- Takes one phase from a disconnect down to the board in a surge module. Three a panel, 3,000 a year.
- Datum: M5 thread in the disconnect's terminal, on its top face; x toward the module, z out of the wall, mm.
- Terminal: 20 wide, tip at x 10.
- Board terminal: M5 thread at x 58, top face at z -81.6.
- Between them is the module's wall, x 37 to 38.5, with a round grommet bore of 18 centred at z -80.1.
- The link is fitted to the module first. Module and links then go in, and come out, straight along z.
- An insulating boot closes over the upper joint, its inner face at x 21.6.
- Neighbouring links stand at 36 pitch, at 480 V. Tape 0.5 thick covers each between its joints.
- Surges only; but no fuse lies ahead, so it must survive half a 60 Hz cycle of 42 kA.

The route drops 81.6 mm and moves 58 mm sideways, through a hole that limits the section. Flat copper, 3 x 16 mm, becomes 4 x 17 mm with its tape. Its diagonal of 17.5 mm just passes the 18 mm bore.

That copper bears a half cycle of the fault: (115 x 48)² = 30e6 A²s, against 42,000² / 120 = 14.7e6.

Two bends make a Z. The upper end lies on top of the disconnect's terminal, so the module can be lowered into place and lifted out without bending anything. The upright runs from x 17.5 to 20.5. It passes the terminal's tip with 7.5 mm to spare and, with its tape, still fits inside the boot.

Both ends have 5.5 mm holes for M5 screws and extend 7 mm beyond them. The link is bent first and then drilled in a jig, so that the bends do not shift the holes. Tin protects the joints. Links stand 20 mm apart bare, and rely on their tape.

The model, in OpenSCAD:

```openscad
// Load link. From a load terminal of the disconnect down to the varistor board. Origin: under its upper hole.

$fn = 96;

CLEARANCE = [[4, 4.5], [5, 5.5], [6, 6.6], [8, 9], [10, 10.5]];  // ISO 273 holes, by screw
SWITCH_AT = [-116, 334];
PILLAR_H = 100;
TERMINAL_Z = 10;
TERMINAL_X = 56;
TERMINAL_THREAD = 5;
// taped copper links from the switch into the surge module
LINK_T = 3;
LINK_W = 16;
LINK_R = 3;
LINK_TOE = 7;
LINK_KNEE = 19;
CASE_AT = [91, 389];
BOARD_POST_H = 16;
POWER_BOARD_T = 2.4;
BOARD_TERMINAL = [13, 13, 10];
INLET_X = -93;
BOARD_TOP = BOARD_POST_H + POWER_BOARD_T;
BOARD_TERMINAL_TOP = BOARD_TOP + BOARD_TERMINAL[2];

LINK_REACH = CASE_AT[0] + INLET_X - SWITCH_AT[0] - TERMINAL_X;
LINK_LOW = BOARD_TERMINAL_TOP + LINK_T / 2 - PILLAR_H - TERMINAL_Z;  // middle of the lower leg

function arc(centre, r, from, to, steps = $fn / 4) =
    [for (i = [0:steps])
        let (a = from + (to - from) * i / steps)
        centre + r * [cos(a), sin(a)]];

// Section of the folded sheet: t is its thickness, r the inside radius.
module fold(t, r) {
    upper = [LINK_KNEE - t / 2 - r, -r];
    lower = [LINK_KNEE + t / 2 + r, LINK_LOW + t / 2 + r];
    end = LINK_REACH + LINK_TOE;
    polygon(concat(
        [[-LINK_TOE, 0], [-LINK_TOE, t]],
        arc(upper, r + t, 90, 0),
        arc(lower, r, 180, 270),
        [[end, LINK_LOW + t / 2], [end, LINK_LOW - t / 2]],
        arc(lower, r + t, 270, 180),
        arc(upper, r, 0, 90)
    ));
}

module link() {
    difference() {
        rotate([90, 0, 0])
            linear_extrude(LINK_W, center = true)
                fold(LINK_T, LINK_R);
        for (x = [0, LINK_REACH])
            translate([x, 0, LINK_LOW - LINK_T])
                cylinder(d = lookup(TERMINAL_THREAD, CLEARANCE), h = 3 * LINK_T - LINK_LOW);
    }
}

link();
```
